- Roof over a linear stage, to keep falling dust and chips off its screw and guide.
- Datum: the seat plane on the two end pieces, z 0. They are 84 mm wide and 13 mm long, with 640 mm of open span between them. Right behind the seat at the motor end, a step rises to z +3.5.
- Held by M4 countersunk screws at x ±37, one pair on the middle of each end piece, 653 mm apart.
- A carriage passes beneath for the full span. Its deck is 79 mm wide with its top at z -4. Two ears rise beside the roof, 90 mm apart inside, joined to the deck by webs whose tops lie at z -17.
- The load plate travels at z +8, and nothing may reach it.
- Someone may press on the roof with a hand: take 100 N at mid-span.
- 500 a year.

One constant section, 665.5 mm long, does the whole job. That makes it an extrusion: 333 m a year in 6063, sawn, drilled, countersunk and anodised.

- Width 88 mm leaves 1 mm to each ear.
- The roof stops 0.5 mm short of the step behind the motor-end seat, with the first pair of holes 6 mm from that end. The full 666 mm would leave no gap there, and a saw cut slightly long would push the screw holes out of line.
- The skirts are 1.7 mm thick and hang to z -13.5, 3.5 mm above the webs. Inside they clear the deck by 2.8 mm and fit over the end pieces with 0.3 mm a side.
- The roof is 3 mm thick at the screws, enough to sink the 2.5 mm deep heads.
- The middle rises to z +6, 2 mm under the load plate. With the skirts it gives the section about 5,500 mm⁴. A 100 N press at mid-span bends it FL³/48EI = 1.4 mm, less than the 3.5 mm gap.
- A shallow vault underneath saves metal. Twelve fine flutes run along the top.

CAD program (OpenSCAD, mm):

```openscad
// Cover, drawn where it sits on the stage: x across, y along the rail from its motor end, z up from the rail's underside.
//
// The brief's z 0, the seat plane, is z 60 here.

$fn = 96;
eps = 0.01;

SCREW_D = 4;
SCREW_CLEARANCE_D = 4.5;
RAIL_L = 640;
FLANGE_T = 13;
PLATE_T = 13;
COVER_GAP = 0.5;  // to the step behind the motor-end seat, for errors of sawing and drilling
COVER_L = FLANGE_T - COVER_GAP + RAIL_L + PLATE_T;
COVER_W = 88;
COVER_SEAT_Z = 60;
COVER_T = 3;
SKIRT_T = 1.7;
SKIRT_Z = 46.5;
CROWN_Z = 66;
CROWN_X = 26;
CROWN_FOOT_X = 30;
VAULT_X = 12;
VAULT_FOOT_X = 15;
FLUTE_X = [for (k = [0:5]) 12.3 + 1.6 * k];
FLUTE_W = 0.7;
FLUTE_DEPTH = 0.3;
COVER_EDGE = 0.5;
COVER_SCREW_X = 37;
COVER_SCREWS = [for (y = [-FLANGE_T / 2, RAIL_L + PLATE_T / 2], s = [1, -1]) [s * COVER_SCREW_X, y]];
COUNTERSUNK_HEAD_D = 8.96;  // ISO 10642

// A face square to the rail that looks away from the motor: its x and y are the stage's -x and z.
module facing_far(y) {
    translate([0, y, 0]) rotate([90, 0, 180]) children();
}

// A symmetric outline from its right half.
function both_sides(half) =
    concat(half, [for (i = [len(half) - 1:-1:0]) [-half[i][0], half[i][1]]]);

module blind_hole(d, depth) {
    translate([0, 0, -depth]) cylinder(d = d, h = depth + eps);
}

module chamfered_mouth(d, size) {
    translate([0, 0, -size]) cylinder(r1 = d / 2, r2 = d / 2 + size + eps, h = size + eps);
}

// For an ISO 10642 head.
module countersunk_hole(depth) {
    blind_hole(SCREW_CLEARANCE_D, depth);
    chamfered_mouth(SCREW_D, (COUNTERSUNK_HEAD_D - SCREW_D) / 2);
}

module cover_outline() {
    deck = COVER_SEAT_Z + COVER_T;
    skirt = COVER_W / 2 - SKIRT_T;
    flutes = [
        for (i = [len(FLUTE_X) - 1:-1:0], k = [1, 0, -1])
            [FLUTE_X[i] + k * FLUTE_W / 2, CROWN_Z - (k == 0 ? FLUTE_DEPTH : 0)]
    ];
    polygon(both_sides(concat([
        [VAULT_X, CROWN_Z - COVER_T],
        [VAULT_FOOT_X, COVER_SEAT_Z],
        [skirt, COVER_SEAT_Z],
        [skirt, SKIRT_Z],
        [COVER_W / 2, SKIRT_Z],
        [COVER_W / 2, deck - COVER_EDGE],
        [COVER_W / 2 - COVER_EDGE, deck],
        [CROWN_FOOT_X, deck],
        [CROWN_X, CROWN_Z]
    ], flutes)));
}

module cover() {
    difference() {
        facing_far(COVER_GAP - FLANGE_T)
            linear_extrude(height = COVER_L) cover_outline();
        for (p = COVER_SCREWS)
            translate([p[0], p[1], COVER_SEAT_Z + COVER_T])
                countersunk_hole(COVER_T + eps);
    }
}

cover();
```
